A thyristor's cathode current, 101 A rms, must pass from a clip to a screw terminal across a 65 x 19 mm ceramic plate, under gel. With the plate's centre as datum, the clip's foot covers x = -16 to -11, y = -7.2 to -4.6, the terminal's foot x = -10 to 0, y = -6 to -3.5, and a thin control lead lands at (3.5, -4.5). Live copper stays 2 mm inside the plate's edge and 1 mm from other copper: one neighbour starts at x = 6, and another carries a chip whose corner is at (-16.5, -3), needs 0.5 mm of copper round it, and wants all the width it can get above; 200,000 a year.

The neighbour above needs the width, so this island is kept as narrow as its feet allow: y = -7.5 to -3, which leaves 0.5 mm beyond the terminal's toe. It runs from x = -16.5 to 5, where the control lead has its landing and the next copper is 1 mm off.

One corner is stepped. The chip's copper must reach x = -16 beside the chip, so above y = -4.5 this island starts only at x = -15. Below that it runs out to x = -16.5, under the whole of the clip's foot.

At 0.3 mm thick the section is 4.5 x 0.3 = 1.35 mm². That is small for 101 A, but clip and terminal are only 1 mm apart, and the ceramic cools it.

Blanked OFHC copper foil, furnace bonded, with 0.5 mm corner radii.

The model, in build123d:

```python
"""Cathode island."""

from build123d import *

BASE_W = 19
FOIL_T = 0.3
MARGIN = 2
ISLAND_R = 0.5
FIELD_Y = BASE_W / 2 - MARGIN
CATHODE_ISLAND = ((-16.5, -FIELD_Y), (5, -FIELD_Y), (5, -3), (-15, -3), (-15, -4.5), (-16.5, -4.5))
outline = Polygon(*CATHODE_ISLAND, align=None)

# The substrate's copper is blanked and held in a furnace jig for bonding, instead of etched after it
with BuildPart() as copper:
    with BuildSketch() as plan:
        add(outline)
        fillet(plan.vertices(), ISLAND_R)
    extrude(amount=FOIL_T)

result = copper.part
```
